- A short fixed axle on which a follower link of a robot's leg swings through 75°.
- Datum: outer face of the plate that carries it; depths run inward.
- Plate: 2 thick, reamed hole of 5, four M2 threads on a 10 circle at 45°.
- Link's bearing: polymer bush, bore 4.03, lying between depths 2.15 and 5.15. Nothing else holds the link on, so the axle must, with a few tenths of end play at most.
- Another such axle sits 15 mm away on the same plate.
- Inward, a bracket passes at depth 7.5.
- Load: 320 N across the bush, when a servo stalls with the leg folded.
- Dry, indoors, no greasing; the link must come off for repair.
- 320 a year.

An axle that can only be held from one side needs a flange, a pilot and a journal in line, so it is turned in one piece from 7075-T6 bar. The flange, 14.5 × 2, leaves 0.5 mm to its neighbour and takes four M2 screws. The 5 mm pilot fills the plate's hole and carries the side load in place of the screws.

The journal is 3.98 in diameter. The load acts about 1.9 mm inside the plate, so it bends with 320 × 1.9 = 608 N mm, or about 98 MPa. That is a small part of what 7075-T6 stands.

A groove for a standard E-clip begins at depth 5.25, 0.1 behind the bush, so the link is kept on but comes off with a small tool. One millimetre of land beyond the groove brings the end to 6.9, which clears the bracket by 0.6. A 0.3 chamfer leads the bush on.

The part in CadQuery (millimetres):

```python
"""Follower stub. For a follower, which an E-clip keeps on the journal."""

import cadquery as cq

THICK = 2
M2_CLEAR = 2.2
LEAD_IN, SLIP = 0.3, 0.02  # SLIP comes off a pilot or journal
FORK_PLAY = 0.1  # on each side of what a folded fork is screwed to; the screws close it
LEG_HALF_HIGH, LEG_HORN_HIGH = 19.5, 5.5  # Kondo KRS-6003HV
SHIM_THICK = 2.5
LINK_IN = LEG_HALF_HIGH + SHIM_THICK + FORK_PLAY  # half the room between the two sides of a crank
LINK_OUT = LINK_IN + THICK
PLATE_IN = LEG_HALF_HIGH + LEG_HORN_HIGH
PLATE_OUT = PLATE_IN + THICK
PIVOT_BUSH_BORE, PIVOT_BUSH_LONG, PIVOT_BUSH_FLANGE = 4, 3, 0.75
E_GROOVE = (3.2, 0.65)
E_LAND = 1
STUB_FLANGE, STUB_THICK, STUB_PCD, STUB_PILOT = 14.5, 2, 10, 5

STUB_JOURNAL = PIVOT_BUSH_BORE - SLIP
STUB_LONG = PLATE_OUT - LINK_OUT - PIVOT_BUSH_FLANGE + PIVOT_BUSH_LONG  # to the inner end of the bush
GROOVE_AT = STUB_LONG + 0.1
FOLLOWER_STUB_LONG = GROOVE_AT + E_GROOVE[1] + E_LAND


def stub(long):
    """The flange bears on z = 0; the pilot fills the plate and the journal passes the bush."""
    pilot, journal = (STUB_PILOT - SLIP) / 2, STUB_JOURNAL / 2
    return (
        cq.Workplane("XZ")
        .polyline([(0, -long), (journal - LEAD_IN, -long), (journal, LEAD_IN - long), (journal, -THICK), (pilot, -THICK),
                   (pilot, 0), (STUB_FLANGE / 2, 0), (STUB_FLANGE / 2, STUB_THICK), (0, STUB_THICK)])
        .close()
        .revolve(360, (0, 0, 0), (0, 1, 0))
        .faces(">Z")
        .workplane(origin=(0, 0, 0))
        .polarArray(STUB_PCD / 2, 45, 360, 4)
        .hole(M2_CLEAR, STUB_THICK)
    )


d, wide = E_GROOVE
groove = (
    cq.Workplane("XY", origin=(0, 0, -GROOVE_AT - wide))
    .circle(STUB_PILOT / 2)
    .circle(d / 2)
    .extrude(wide)
)

result = stub(FOLLOWER_STUB_LONG).cut(groove)
```
